A 7 kg battery sits on a steel drawer inside the rover and must not shift or jump. Find a way to hold it down that comes off with one hex key.

Zero is the centre of the battery's base, with y lengthwise, which is also the driving direction. The battery is 340 mm long, 168 mm wide and 74 mm high. Its plug leaves the rear end between x 52 and 76, and must stay free. Foam pads between the battery and the drawer's sides hold it sideways. The drawer offers four M5 threads at x ±11, y ±187. The deck above leaves 87 mm over the drawer's plate. A foam pad, 40 mm wide, 200 mm long and 6 mm thick, goes on top of the battery and works best at 4 mm.

Braking pushes the battery lengthwise with 43 N. Sills throw it upward with a net 70 N. 40 a year.

The threads lie beyond the battery's two ends, so one strap running lengthwise can hold it down and stop it at both ends.

I bend it from 2 mm S235, 40 mm wide like the pad, which keeps it clear of the plug. Inside it is 341 mm long, so the battery has 0.5 mm at each end. The underside is 78 mm above the drawer, which squeezes the pad from 6 to 4 mm. The top is at 80 mm, 7 mm below the deck. The feet have two 5.5 mm holes each, open from above.

The section's modulus is 40 × 2²/6 = 26.7 mm³. An upward jolt spread over the pad gives 70 × (341/4 − 200/8) = 4,220 Nmm, or 158 MPa as a simple beam; yield is 235 MPa. Braking at mid-height gives 43 × 37 = 1,590 Nmm, or 60 MPa.

It is laser cut, bent and powder coated.

CAD program (OpenSCAD, mm):

```openscad
// Battery strap. The centre of the battery's base lies at (0, 135, 234).

$fn = 96;
eps = 0.01;

CLEAR_5 = 5.5;
SHELF_Z = 232;
SHELF_T = 2;
BATTERY = [168, 340, 74];
BATTERY_Y = 135;
STRAP_W = 40;
STRAP_FOOT = 26;
STRAP_SCREWS_X = 11;
STRAP_GAP = 4;
STRAP_CORNER = 3;

y = BATTERY[1] / 2 + SHELF_T + 0.5;
low = SHELF_Z + 2 * SHELF_T;
top = low + BATTERY[2] + STRAP_GAP;
foot_end = BATTERY[1] / 2 + STRAP_FOOT;
margin = 20;

// An outline from its right half.
function both_sides(half) =
    concat(half, [for (i = [len(half) - 1 : -1 : 0]) [-half[i][0], half[i][1]]]);

// All that lies under the strap's outer face, with bends of inner radius r in metal of thickness t.
module under_strap(t, r) {
    offset(r = -r) offset(delta = r)
        offset(r = r + t) offset(delta = -r - t)
            polygon(both_sides([
                [foot_end + margin, low - margin],
                [foot_end + margin, low],
                [y, low],
                [y, top]
            ]));
}

// The folded sheet, open at the feet's ends.
module section(t, r) {
    difference() {
        under_strap(t, r);
        offset(delta = -t) under_strap(t, r);
    }
}

// The strap from above, with the feet's free corners rounded.
module plan() {
    offset(r = STRAP_CORNER) offset(delta = -STRAP_CORNER)
        square([STRAP_W, 2 * foot_end], center = true);
}

module strap_holes() {
    for (x = [-STRAP_SCREWS_X, STRAP_SCREWS_X], side = [-1, 1])
        translate([x, side * (foot_end - 9), low - SHELF_T - eps])
            cylinder(d = CLEAR_5, h = SHELF_T + 2 * eps);
}

module strap() {
    translate([0, BATTERY_Y, 0])
        difference() {
            intersection() {
                rotate([90, 0, 90])
                    linear_extrude(STRAP_W + 2, center = true)
                        section(SHELF_T, SHELF_T);
                translate([0, 0, low - margin / 2])
                    linear_extrude(top - low + margin)
                        plan();
            }
            strap_holes();
        }
}

strap();
```
